When the dust box of a robot vacuum is carried to the bin, nothing should fall out of its inlet. Design the valve that shuts it. Datum: the middle of the inlet's lower edge, on the wall's inner face.

- The inlet is 66 mm wide and 14 mm high, in a plastic wall 2.4 mm thick.
- Three holes of 2.5 mm go through the wall 17 mm up, in the middle and 29 mm to each side.
- Air and dirt come from outside; the fan draws with up to 4 kPa. The valve opens inward by itself and shuts by itself.
- The box's floor is 2.6 mm below the datum and the filter 25 mm above it.
- A rubber lip seals on the wall's outer face and crosses the holes, so nothing may stand out there.
- Fine dust, hair and some damp are normal.

A hanging leaf is enough, with no hinge to clog. Silicone stays supple, and liquid silicone moulding makes leaf and fixings in one piece.

The leaf is 0.9 mm thick and overlaps the inlet by 1.6 mm at the sides and foot, where it ends 1 mm above the box's floor. The fan's 4 kPa on 66 × 14 mm is 3.7 N, against a hanging part of little more than a gram, so it opens easily. How far it stands open at low suction is to be tested.

Along the top the leaf thickens to 2 mm. This strip stays flat on the wall, and the thin part bends just below it, 15 mm up.

Three studs, 2.9 mm thick and 1.6 mm long, squeeze into the 2.5 mm holes and hold by friction. They are that short because silicone keeps its volume: the squeeze lengthens them by (2.9 / 2.5)² = 1.35 to 2.15 mm, which ends 0.25 mm below the outer face of the 2.4 mm wall. Studs moulded 2.2 mm long would grow to 3.0 mm and stand out 0.6 mm where the lip seals.

The model, in FreeCAD:

```python
"""Inlet flap. x runs across, y up, and z into the box from the wall's inner face; the inlet's lower edge is at y = 26."""

import FreeCAD as App
import Part
from FreeCAD import Vector

RUBBER_GRIP = 0.4
INLET_X = 33
INLET_Z0 = 26
STUD_Z = 43
FLAP_T = 0.9


def block(x0, x1, y0, y1, r, start, end):
    """A plate from start to end along z, its upright edges rounded."""
    box = Part.makeBox(x1 - x0, y1 - y0, end - start, Vector(x0, y0, start))
    upright = [e for e in box.Edges if e.BoundBox.XLength < 0.01 and e.BoundBox.YLength < 0.01]
    return box.makeFillet(r, upright)


def studs(half):
    return [(x, STUD_Z) for x in (4 - half, 0, half - 4)]


half = INLET_X
foot = INLET_Z0
stud = 1.6  # squeezed into its hole it grows to 2.15, inside the 2.4 wall
stiff = False

leaf = block(-half - 1.6, half + 1.6, foot - 1.6, STUD_Z + 2.4, 1.5, 0, FLAP_T)
parts = [block(-half - 1.6, half + 1.6, STUD_Z - 2, STUD_Z + 2.4, 1.5, FLAP_T, 2)]
if stiff:
    parts.append(block(-half - 1.6, half + 1.6, foot - 1.6, STUD_Z - 4, 1.5, FLAP_T, 2))
for x, y in studs(half):
    parts.append(Part.makeCylinder((2.5 + RUBBER_GRIP) / 2, stud, Vector(x, y, -stud)))

result = leaf.multiFuse(parts).removeSplitter()
Part.show(result)
```
